- Purpose: join a toy robot's wheel to its gear motor, and keep wheel loads off the motor. Children pull the wheel off and push it on. 10,000 a year, indoors.
- Datum: the face on which the wheel stops, z outward along the axis, mm.
- Wheel: middle at z 5. Two through bores, 12.4 across and 11.2 apart, one on the axis. At z 5, two small bars in each bore, parallel to the line of the bores and one on each side of it, leave 11.2 between them. Hold the wheel with about 20 N.
- The wheel's face toward the hub is wood outside an opening 18.4 across round each bore. The wood must not touch the hub.
- Housing: two 12.2 bores, z -14.7 to -13.1 and z -6.5 to -2.4, closed round the hub in two halves.
- Motor: face at z -16; shaft 3 across with a flat to 2.5, ending at z -6. The hub must carry the motor.
- Loads: 0.17 N·m; 4 N steady and 100 N knocks at the wheel.

Acetal slides well in plastic bearings and springs back, which suits both journal and catch. The 12 mm journal runs in both bores. A 14 mm flange between them takes the 20 N pull, and the motor's shaft is pressed in 0.08 mm tight.

A 12.2 mm peg on the axis centres the wheel, and a second one 11.2 mm beside it drives: 0.17 / 0.0112 = 15 N at stall. The axial peg is straight and 8.4 mm long, so a wheel pulled at its rim cocks and holds. The other is shorter and domed, so it finds its bore second.

Two tongues, 3.6 mm wide, are cut free in the axial peg. They click 0.5 mm behind the bars, and their 40° flanks draw the wheel against the stop. That stop is a land 0.5 mm proud of the plate, which keeps the plate off the wood.

It is injection moulded, with two slides for the outer journal and tongues.

CAD program (CadQuery, mm):

```python
"""Hub. Its origin lies on the land that the wheel's eye stops on; the plate stays clear of the plywood."""

import cadquery as cq
from math import radians, sqrt, tan

WALL = 2
RIB_DRAFT = 0.6
WHEEL_X = 89
EYE_FACE = 5
PEG_D, PEG_APART, PEG_L, SIDE_PEG_L = 12.2, 11.2, 8.4, 7.6
EYE_D = 17.8
TONGUE_W, TONGUE_SLIT, TONGUE_BACK, TONGUE_CATCH, PEG_CAP = 3.6, 0.8, 3.4, 0.5, 1.4
BAR_Y, BAR_CREST = PEG_D / 2 - TONGUE_CATCH, 0.2  # the bars in the eye, behind which the tongues click
PEG_FLAT = BAR_Y - 0.15
MODULE_L = 55
MODULE_X = 24.5
JOURNAL_D = 12
JOURNAL_WALL = 1.5
HUB_FLANGE_D = 14
HUB_FLANGE = 1.6
HUB_PLATE = 2.2
HUB_LAND = 0.5
END_PLAY = 0.2
MOTOR_FACE = 43.5
HUB_SEAT = WHEEL_X - EYE_FACE - MODULE_X
HUB_BACK = MOTOR_FACE + 1 - HUB_SEAT
HUB_FLANGE_Z = MODULE_L - WALL - END_PLAY - HUB_FLANGE - HUB_SEAT
DETENT_RAMP = 40
SHAFT_D = 3
SHAFT_FLAT = 2.5
SHAFT_L = 10
SHAFT_PRESS = 0.08


def slope(angle):
    return tan(radians(angle))


def level(z):
    return cq.Workplane("XY", origin=(0, 0, z))


def cone(low_r, high_r, height, z, x=0):
    return cq.Workplane(obj=cq.Solid.makeCone(low_r, high_r, height, cq.Vector(x, 0, z), cq.Vector(0, 0, 1)))


def hub_cores():
    """What is hollow in the hub, from its back."""
    top = PEG_L - PEG_CAP
    height = top - HUB_BACK
    draft = height * slope(RIB_DRAFT)
    outer_r, inner_r = JOURNAL_D / 2 - JOURNAL_WALL, SHAFT_D / 2 + 1.4
    ribs = (
        cq.Workplane("YZ")
        .polyline([(-0.5, HUB_BACK), (0.5, HUB_BACK), (0.5 + draft, top), (-0.5 - draft, top)])
        .close()
        .extrude(JOURNAL_D / 2, both=True)
    )
    ring = (
        cone(outer_r, outer_r - draft, height, HUB_BACK)
        .cut(cone(inner_r, inner_r + draft, height, HUB_BACK))
        .cut(ribs)
    )

    # pressed on the N20 shaft, 3 mm with a flat, while an anvil holds the shaft's inner end
    shaft_r = (SHAFT_D - SHAFT_PRESS) / 2
    flat_y = SHAFT_FLAT - SHAFT_D / 2 - SHAFT_PRESS / 2
    flat_x = sqrt(shaft_r**2 - flat_y**2)
    shaft = (
        level(HUB_BACK)
        .moveTo(-flat_x, flat_y)
        .threePointArc((0, -shaft_r), (flat_x, flat_y))
        .close()
        .extrude(MOTOR_FACE + SHAFT_L - HUB_SEAT - HUB_BACK + 0.6)
        .union(cone(SHAFT_D / 2 + 0.3, SHAFT_D / 2 - 0.7, 1, HUB_BACK))
        .union(cone(0.95, 0.72, height, HUB_BACK))
    )

    side_r = PEG_APART - HUB_FLANGE_D / 2 - 0.2
    side_h = SIDE_PEG_L - PEG_CAP - HUB_FLANGE_Z
    side = (
        cone(side_r, side_r - side_h * slope(RIB_DRAFT), side_h, HUB_FLANGE_Z, PEG_APART)
        .faces(">Z")
        .edges()
        .fillet(1.8)
    )
    return ring.union(shaft).union(side)


cores, window_h, run = hub_cores(), HUB_PLATE + PEG_L - PEG_CAP, 1 / slope(DETENT_RAMP)
touch, tip = EYE_FACE + BAR_CREST / 2 - 0.05, PEG_L - PEG_CAP - TONGUE_SLIT
foot, crest = touch - (BAR_Y - PEG_FLAT) * run, touch + TONGUE_CATCH * run

# two of them click behind the bars in the wheel's eye, and draw it against the land
tongues = (
    cq.Workplane("YZ")
    .polyline([
        (0, -HUB_PLATE), (JOURNAL_D / 2, -HUB_PLATE), (JOURNAL_D / 2, EYE_FACE / 2), (PEG_FLAT, foot - 0.3), (PEG_FLAT, foot),
        (PEG_D / 2, crest), (PEG_D / 2, crest + 0.15), (PEG_FLAT, tip), (0, tip),
    ])
    .mirrorY()
    .extrude(TONGUE_W / 2, both=True)
    .intersect(level(-PEG_L).circle(PEG_D / 2).extrude(2 * PEG_L))
)

# straight, so that a wheel that is pulled at its rim cocks and holds
peg = (
    level(-HUB_LAND)
    .circle(PEG_D / 2)
    .extrude(PEG_L + HUB_LAND)
    .rotate((0, 0, 0), (0, 0, 1), 180)
    .faces(">Z")
    .edges()
    .fillet(0.8)
)
side_peg_h = SIDE_PEG_L + HUB_LAND
side_peg = (
    cone(PEG_D / 2, PEG_D / 2 - side_peg_h * slope(RIB_DRAFT), side_peg_h, -HUB_LAND, PEG_APART)
    .faces(">Z")
    .edges()
    .fillet(3.2)
)
# flats that pass the bars
flats = level(-HUB_LAND).rect(4 * EYE_D, 2 * PEG_FLAT + 0.1).extrude(PEG_L + 1, taper=RIB_DRAFT)

plate = (
    level(-HUB_PLATE)
    .center(PEG_APART / 2, 0)
    .slot2D(PEG_APART + EYE_D, EYE_D)
    .extrude(HUB_PLATE - HUB_LAND, taper=2)
)
land = cone(EYE_D / 2 - 0.2, EYE_D / 2 - 0.3, HUB_LAND, -HUB_LAND).rotate((0, 0, 0), (0, 0, 1), 180)

# journal, with the retaining flange between its two bearings
journal = level(HUB_BACK).circle(JOURNAL_D / 2).extrude(-HUB_PLATE - HUB_BACK)
flange = level(HUB_FLANGE_Z).circle(HUB_FLANGE_D / 2).extrude(HUB_FLANGE)

windows = (
    level(-HUB_PLATE)
    .pushPoints([(0, s * (TONGUE_BACK + EYE_D / 2)) for s in (-1, 1)])
    .rect(TONGUE_W + 2 * TONGUE_SLIT, EYE_D)
    .extrude(window_h)
)

hub = (
    peg.union(side_peg)
    .intersect(flats)
    .union(plate)
    .union(land)
    .union(journal)
    .union(flange)
    .cut(windows)
    .union(tongues)
    .cut(cores)
)

result = hub
```
